This part stands a small robot arm on a desk and holds the servo that turns it. Take the turning axis as x = y = 0 and the part's underside as z = 0. The servo stands shaft up on the axis. Its case is 22.8 x 12.2 mm, spans x = -6.1 to 16.7, and reaches 16 mm below its ears, whose undersides lie at z = 20.6. The ear holes are 2 mm, at x = -8.6 and 19.2. Its lead leaves the front end at z = 8.6 and keeps its 2.5 x 7.6 mm plug; three more flat leads, 1.1 mm thick, come down beside it. A turntable sweeps above z = 30.6.

Everything above weighs up to 63 g and tips the base with up to 44 N mm about the axis, in any direction. It stands on a 0.5 mm micro-suction pad indoors, and must also screw to a board. Keep within 120 mm of desk. We need 100 a year.

Weight helps here, so it is printed in PLA at 90% infill, disc down. The disc is 60 mm across and 4 mm thick. Weight alone leaves about 20 N mm of tipping at its rim, so the flat underside gives the pad its area, and two M2 insert holes 40 mm apart take screws on a rough bench.

The housing is 17.2 mm wide round a 12.7 mm pocket, which leaves 2.25 mm walls. Printed pockets vary, so crush ribs 0.15 mm tight hold the case without play. The pocket is 16.6 mm deep, so the servo sits on its ears and not on its bottom.

An arm leaning forward lifts the rear ear. One M2 x 8 screw holds it from below, through a 4.6 mm bore in the disc. Under the front ear there is room for the lead to turn, and a 3.2 x 10 mm slot in the side wall passes the plug on edge. An open clip with a 1.6 mm slit takes the four leads one at a time.

The model, in build123d:

```python
"""Base."""

from build123d import *

FIT = 0.15  # a side, where a printed pocket locates a part
PLAY = 0.25  # a side, round the servos
CRUSH, CRUSH_RIB_D = 0.15, 1.4  # by which each crush rib is tight, so that it takes up the scatter of a print
LEAD_IN = 0.4
LAYER = 0.2
SERVO_L, SERVO_W = 22.8, 12.2
SERVO_AXIS = 6.1  # shaft from the near end of the case
SERVO_MID = SERVO_AXIS - SERVO_L / 2
SERVO_RIB_PITCHES = (15, 8.4)  # along and across
EARS_L = 32.3
EAR_T = 2
EAR_PITCH = 27.8
EAR_XS = (SERVO_MID - EAR_PITCH / 2, SERVO_MID + EAR_PITCH / 2)
LEAD_NOTCH = (1.4, 3.8)  # only the second counts here: the room for the lead under the front ear is 1 mm wider
M2_CLEAR = 2.4
M2_PITCH = 0.4
M2_BORE = 4.6
EAR_M2 = 8
NUT_H = 1.2
INSERT_D, INSERT_L = 3, 3
EAR_GRIP = EAR_M2 - EAR_T - NUT_H - 3 * M2_PITCH  # leaves three threads beyond the nut
DISC_D, DISC_T, DISC_X, DISC_ROUND = 60, 4, -2, 1.6
HOUSING_TOP, HOUSING_W, HOUSING_FRONT, HOUSING_BACK, HOUSING_CORNER, HOUSING_ROUND = 20.6, 17.2, -8.8, 21.2, 2.6, 0.8
NOSES_L, NOSE_W, NOSE_CORNER = 35.6, 12.4, 3.6
WINDOW_W, WINDOW_H, WINDOW_Z = 5.5, 2.6, 14.4
PLUG_WAY, PLUG_WAY_X = (3.2, 10), -6  # in the housing's far wall; a servo plug passes it on edge
GUIDE_WALL, GUIDE_L, GUIDE_W, GUIDE_H, GUIDE_SLIT = 2.4, 4, 5.4, 6.6, 1.6  # open clips, which take each flat lead on edge
BASE_GUIDE = (14, 12)
FIXING = (DISC_X, 20)  # two inserts underneath, to screw the arm to a board
UP = (Align.CENTER, Align.CENTER, Align.MIN)
DOWN = (Align.CENTER, Align.CENTER, Align.MAX)
FLIP = Rot(180, 0, 0)


def both_sides(point):
    return [(point[0], -point[1]), (point[0], point[1])]


def near(vertices, *points):
    return [vertices.sort_by_distance(point)[0] for point in points]


def ribbed_pocket(length, width, play, depth, side_pitch, end_pitch=None, lead=LEAD_IN):
    """A pocket from z = 0 downward for a case of that size; pairs of crush ribs on its sides and ends take up the play."""
    beyond = CRUSH_RIB_D - 2 * CRUSH
    with BuildPart() as pocket:
        with BuildSketch():
            Rectangle(length + 2 * play, width + 2 * play)
            with GridLocations(side_pitch, width + beyond, 2, 2):
                Circle(CRUSH_RIB_D / 2, mode=Mode.SUBTRACT)
            if end_pitch:
                with GridLocations(length + beyond, end_pitch, 2, 2):
                    Circle(CRUSH_RIB_D / 2, mode=Mode.SUBTRACT)
        extrude(amount=-depth)
        with BuildSketch():
            Rectangle(length + 2 * (play + lead), width + 2 * (play + lead))
        extrude(amount=-(lead + play + CRUSH + LAYER), taper=45)
    return pocket.part


def servo_pocket(depth):
    return ribbed_pocket(SERVO_L, SERVO_W, PLAY, depth, *SERVO_RIB_PITCHES)


def guide_outline():
    """Two posts whose barbs leave a slit between them."""
    inner, slit, top = GUIDE_W / 2, GUIDE_SLIT / 2, GUIDE_H + 1.2
    with BuildSketch() as clip:
        Polygon((inner, 0), (inner + GUIDE_WALL, 0), (inner + GUIDE_WALL, top), (slit + LEAD_IN, top), (slit, top - LEAD_IN), (slit, GUIDE_H), (inner, GUIDE_H - inner + slit), align=None)
        fillet(near(clip.vertices(), (inner + GUIDE_WALL, top)), 1)
        mirror(about=Plane.YZ)
    return clip.sketch


def bridged_seat(hole, span):
    """Two steps, a slot and a square, that let a screw's seat at z = 0 be printed over its open bore."""
    with BuildPart() as steps:
        with BuildSketch():
            Rectangle(hole, span)
            Circle(span / 2, mode=Mode.INTERSECT)
        extrude(amount=-LAYER)
        Box(hole, hole, 2 * LAYER, align=DOWN)
    return steps.part


middle = -SERVO_MID
with BuildPart() as base:
    with BuildSketch():
        with Locations(((HOUSING_FRONT + HOUSING_BACK) / 2, 0)):
            RectangleRounded(HOUSING_BACK - HOUSING_FRONT, HOUSING_W, HOUSING_CORNER)
        with Locations((middle, 0)):
            RectangleRounded(NOSES_L, NOSE_W, NOSE_CORNER)
    extrude(amount=HOUSING_TOP)
    fillet(base.edges().group_by(Axis.Z)[-1], HOUSING_ROUND)
    with Locations((DISC_X, 0)):
        Cylinder(DISC_D / 2, DISC_T, align=UP)
    rims = base.edges().filter_by(GeomType.CIRCLE).filter_by(lambda e: e.radius > DISC_D / 3).sort_by(Axis.Z)
    fillet(rims[-1], DISC_ROUND)
    chamfer(base.faces().sort_by(Axis.Z)[0].outer_wire().edges(), LEAD_IN)
    with Locations((middle, 0, HOUSING_TOP)):
        add(servo_pocket(HOUSING_TOP - DISC_T), mode=Mode.SUBTRACT)
    with Locations((-EAR_XS[0], 0)):  # one screw from below holds down the rear ear, which the arm's weight lifts
        Cylinder(M2_CLEAR / 2, HOUSING_TOP, align=UP, mode=Mode.SUBTRACT)
        Cylinder(M2_BORE / 2, HOUSING_TOP - EAR_GRIP, align=UP, mode=Mode.SUBTRACT)
        add(Pos(0, 0, HOUSING_TOP - EAR_GRIP) * FLIP * bridged_seat(M2_CLEAR, M2_BORE), mode=Mode.SUBTRACT)
    with Locations((-EAR_XS[0], 0, DISC_T)):
        Box(M2_BORE, M2_BORE - 2 * FIT, HOUSING_TOP - EAR_GRIP - DISC_T, align=(Align.MAX, Align.CENTER, Align.MIN), mode=Mode.SUBTRACT)
    with BuildSketch(Plane.XY.offset(DISC_T)), Locations((-SERVO_AXIS, 0)):  # room under the front ear for the lead to turn
        RectangleRounded(EARS_L - SERVO_L - LEAD_IN, LEAD_NOTCH[1] + 1, 1.5)
    extrude(amount=HOUSING_TOP, mode=Mode.SUBTRACT)
    with BuildSketch(Plane.XZ), Locations((PLUG_WAY_X, DISC_T + LAYER + PLUG_WAY[1] / 2)):
        SlotOverall(PLUG_WAY[1], PLUG_WAY[0], rotation=90)
    extrude(amount=-HOUSING_W, mode=Mode.SUBTRACT)
    with Locations(*both_sides(FIXING)):
        Cylinder(INSERT_D / 2, INSERT_L + LAYER, align=UP, mode=Mode.SUBTRACT)
    with Locations((0, 0, WINDOW_Z)):
        Box(DISC_D / 2, WINDOW_W, WINDOW_H, align=(Align.MAX, Align.CENTER, Align.CENTER), mode=Mode.SUBTRACT)
    extrude(Plane.YZ.shift_origin((0, BASE_GUIDE[1], DISC_T)).offset(BASE_GUIDE[0]) * guide_outline(), GUIDE_L / 2, both=True)

result = base.part
```
